The carriage joins a cartridge picker to the rail it slides on, for 4,000 robots a year. From the point where the picker's lead screw crosses the rail's middle plane (x across, y along, z up, mm): four V-shoes, 20 long and 7.2 high, hang with their tops at z -26.7, at y -42 and 0, x ±12.6 to ±27.2, each held by two screws at x ±22.3, 5.5 to either side of its middle, and one side's pair must be adjustable against the rail; the picker's foot, 38 x 30.8 with 1 degree of draft from its middle seam, stands at z -16 from x -12 to 26, with screws at x -5 and 17.5, y ±10.6. A slot under the foot, from x 5 to 9, 1 deep and out to y ±12.4, takes a key, and the stubs of the foot's moulding gates lie on the seam between x 10 and 18. A cross shaft at y -27.5, z -17 runs in bushes of 7 mm outside diameter near x -42 and 5.5 mm near x 15, and its pinion, 17 mm across the tips, reaches down to the rack from x -3.5 to 3.5, with a 9 mm hub on to x 12.3; a motor plate stands upright outside x -44.5, and its lower flange, with its top face at z -34, is screwed up from below at x -37.5, y -30 and -16; and a 6 mm wide rack passes beneath, its top at z -23.5. The drive pushes along the rail with up to 27 N, and the picker pulls across it with 28 N. Two stop screws end the travel: in front, at x 8.8, one with a 7 mm head from z -27.3 to -23.3, and at the rear, at x 27, one with an 8.5 mm head from z -36 to -31.

So many seats in one piece call for a moulding. PA6-GF30 is stiff enough for these forces, and opening the part downward gives skins of 2.4 mm with a rib over every shoe screw. Most walls have 1 degree of draft.

On one side the shoes lie against a moulded wall, 3 mm high, which is the datum. On the other a 3.5 mm wall is tapped M3 behind each shoe, so a set screw can push it up to the rail.

The picker's foot slopes by 1 degree on both sides of its seam. The seat is therefore a shallow trough with the same slopes, and the foot bears on its whole width.

The deck's underside lies lower than the rack's top, so a tunnel 7.4 mm wide runs through it. Two posts, 4.3 mm thick, carry the cross shaft. Moulded holes 58 mm apart wouldn't line up well enough, so both bush seats are drilled and reamed in line afterwards.

The model, in CadQuery:

```python
"""Carriage."""

import math
import cadquery as cq

DRAFT, CORNER = 1, 0.8
PILOT_22, PILOT_29 = 1.75, 2.3  # cored holes for thread-forming screws of 2.2 and 2.9
V_Z = 36.7
RACK_MODULE = 1
RACK_H = 8
RACK_Z = 35.5
PITCH_Z = RACK_Z + RACK_H - RACK_MODULE
FLANGED_BUSH = (4, 5.5, 3)
SCREW_Z = 67
SHEET = 1.5
PLATE_X = -46
PLATE_Y = (-54, 7.5)
PLATE_Z = -35.5
SHAFT_Y = -27.5
RACK_PINION_TEETH = 15
RACK_PINION_X = (-3.5, 3.5, 12.3)
SHAFT_Z = PITCH_Z + RACK_PINION_TEETH * RACK_MODULE / 2 - SCREW_Z
DECK_X, DECK_Y, DECK_Z = (-31, 28), (-52, 16), (-26.7, -22, -20.4)  # z: underside, low top, high top
DECK_RAMP, DECK_SKIN, DECK_WING = (-15, -1), 2.4, (-34, -11)
SHOE_L = 20
SHOE_X = (12.6, 27.2)
SHOE_Y = (-42, 0)
SHOE_HOLE = (22.3, 5.5)
SHOE_WALL_X = -27.5
SHOE_SET_SCREW = (3, 4)
DATUM_Y, DATUM_H, STOP_PAD = -46, 3, (19, 8, 7.3)  # where the deck reaches its full width, 1 before the datum wall begins, and that wall's height; x, y and height of the rear stop's pad
SEAT_X, SEAT_Z, SEAT_KEY = (-12, 26), -16, (5, 9)  # where the housing stands on the carriage
SEAT_SCREWS = [(x, side * 10.6) for x in (-5, 17.5) for side in (-1, 1)]
KEEPER_SCREWS = [(-37.5, -30), (-37.5, -16)]
POST_X, POST_T, POST_W = (-44.4, 13.4), 4.3, 12
BUSHES = [(5, 7, 6), FLANGED_BUSH]  # bore, outside, length
HALF_W = 15.4


def rod(x, y, z, d, length, taper=0):
    """A round upright boss or hole from a point; taper narrows it toward its end."""
    return cq.Workplane("XY", origin=(x, y, z)).circle(d / 2).extrude(length, taper=taper)


def prism(z, points, amount, taper=0, radius=0):
    """An outline drawn at a height and extruded; taper draws it in toward its end."""
    outline = cq.Sketch().face(cq.Wire.makePolygon([cq.Vector(u, v, 0) for u, v in points], close=True))
    if radius:
        outline = outline.vertices().fillet(radius)
    return cq.Workplane("XY", origin=(0, 0, z)).placeSketch(outline).extrude(amount, taper=taper)


def rect(u0, u1, v0, v1):
    return [(u0, v0), (u1, v0), (u1, v1), (u0, v1)]


SHOE_SCREWS = [y + side * SHOE_HOLE[1] for y in SHOE_Y for side in (-1, 1)]
SHOE_Z, DATUM_X = V_Z - SCREW_Z, SHOE_X[1] + DECK_SKIN

(x0, x1), (y0, y1), (under, low, high) = DECK_X, DECK_Y, DECK_Z
wing, keeper, roof = PLATE_X + SHEET, PLATE_Z + SHEET, SEAT_Z - DECK_SKIN
seat_half = HALF_W + 0.4
seat_edge = SEAT_Z + seat_half * math.tan(math.radians(DRAFT))
pad_x, pad_y, pad_h = STOP_PAD

deck = [(x0, y0), (x1, y0), (DATUM_X, DATUM_Y), (DATUM_X, y1), (x0, y1), (x0, DECK_WING[1]), (wing, DECK_WING[1]), (wing, DECK_WING[0]), (x0, DECK_WING[0])]
ramp = (
    cq.Workplane("XZ", origin=(0, y1, 0))
    .polyline([(wing, low), (DECK_RAMP[0], low), (DECK_RAMP[1], high), (wing, high)])
    .close()
    .extrude(y1 - y0)
)
seat = (
    cq.Workplane("YZ", origin=(SEAT_X[0], 0, 0))
    .polyline([(-seat_half, seat_edge), (0, SEAT_Z), (seat_half, seat_edge)])
    .close()
    .extrude(SEAT_X[1] - SEAT_X[0])
)
stop_pad = [(pad_x, y1), (pad_x, y1 - DECK_SKIN), (SHOE_X[1] + 0.2, y1 - DECK_SKIN), (SHOE_X[1] + 0.2, pad_y), (DATUM_X, pad_y), (DATUM_X, y1)]

carriage = (
    prism(under, deck, high - under, DRAFT, CORNER)
    .cut(ramp)
    .union(prism(low, rect(*SEAT_X, -seat_half, seat_half), seat_edge - low, DRAFT, CORNER))
    .cut(seat)  # the seat follows the draft of both halves
    .union(prism(SEAT_Z, rect(SEAT_KEY[0] + 0.15, SEAT_KEY[1] - 0.15, -7, 7), 0.8))
    .cut(prism(SEAT_Z - 0.4, rect(SEAT_KEY[1] + 1, SEAT_KEY[1] + 9, -3, 3), 1, 0, CORNER))  # relief under the stubs of the housings' gates
    .union(prism(under, rect(x0, SHOE_WALL_X, y0, PLATE_Y[1] + 3), keeper - under, DRAFT, CORNER))  # the set screws' wall
    .union(prism(under, rect(SHOE_X[1], DATUM_X, DATUM_Y + 1, SHOE_Y[1] + SHOE_L / 2), -DATUM_H, 0, CORNER))
    .union(prism(under, stop_pad, -pad_h, 0.6, CORNER))
)

# Cored from below, with a rib over each hole of the shoes
carriage = (
    carriage
    .cut(prism(under, rect(SHOE_WALL_X, -4, y0 + DECK_SKIN, y1 - DECK_SKIN), low - DECK_SKIN - under, DRAFT, CORNER))
    .cut(prism(under, rect(-5, SHOE_X[1], y0 + DECK_SKIN, y1 - DECK_SKIN), high - DECK_SKIN - under, DRAFT, CORNER))
    .cut(prism(under, rect(SEAT_X[0] + DECK_SKIN, SEAT_X[1] - DECK_SKIN - 2, -13.55, 13.55), roof - under, DRAFT, CORNER))
    .cut(prism(under, rect(wing + 4, x0 - 0.5, DECK_WING[0] + 2, DECK_WING[1] - 2), low - DECK_SKIN - under, DRAFT, CORNER))
)
for y in SHOE_SCREWS:
    root = (roof if abs(y) < HALF_W else high - DECK_SKIN) + 0.4
    carriage = (
        carriage
        .union(prism(low - 2, rect(SHOE_WALL_X - 1, -SHOE_X[0] - 1, y - 1.2, y + 1.2), under - low + 2))
        .union(rod(-SHOE_HOLE[0], y, low - 2, 4.8, under - low + 2, DRAFT))
        .cut(rod(-SHOE_HOLE[0], y, under, PILOT_22, low - under))
        .union(prism(root, rect(SHOE_X[0] + 1, SEAT_X[1] - 0.2, y - 1, y + 1), under - root, DRAFT))
        .union(prism(high - 2, rect(SHOE_HOLE[0], SHOE_X[1] + 0.4, y - 0.8, y + 0.8), under - high + 2, DRAFT))
        .union(rod(SHOE_HOLE[0], y, root, 4.8, under - root, DRAFT))
        .cut(rod(SHOE_HOLE[0], y, under, PILOT_22, 5.2))
    )
for x, y in KEEPER_SCREWS:
    carriage = (
        carriage
        .union(rod(x, y, low - 2, 6.4, keeper - low + 2, DRAFT))
        .cut(rod(x, y, keeper, PILOT_29 + 0.1, 10, 0.6))
    )
for x, y in SEAT_SCREWS:
    carriage = carriage.cut(rod(x, y, roof, 3.2, seat_edge - roof))

# tunnel over the rack
tunnel = (
    cq.Workplane("XZ", origin=(0, y1, 0))
    .polyline([(-3.7, under), (3.7, under), (3.5, -23), (-3.5, -23)])
    .close()
    .extrude(y1 - y0)
)
carriage = carriage.cut(tunnel).cut(
    prism(high, rect(RACK_PINION_X[0] - 1, POST_X[1], SHAFT_Y - 9.5, SHAFT_Y + 9.5), -2.8, 0, CORNER)
)

# Bearing posts of the cross shaft
for x, foot, (_, d, _) in zip(POST_X, (low, high), BUSHES):
    post = (
        prism(foot, rect(x, x + POST_T, SHAFT_Y - POST_W / 2, SHAFT_Y + POST_W / 2), SHAFT_Z + 5.3 - foot, 0.6)
        .faces(">Z")
        .edges("|X")
        .chamfer(2)
    )
    bore = cq.Workplane("YZ", origin=(x, SHAFT_Y, SHAFT_Z)).circle(d / 2).extrude(POST_T)
    carriage = carriage.union(post).cut(bore)

set_screws = (
    cq.Workplane("YZ", origin=(x0, 0, SHOE_Z))
    .pushPoints([(y, 0) for y in SHOE_Y])
    .circle(SHOE_SET_SCREW[0] / 2)
    .extrude(SHOE_WALL_X - x0)
)
result = carriage.cut(set_screws)
```
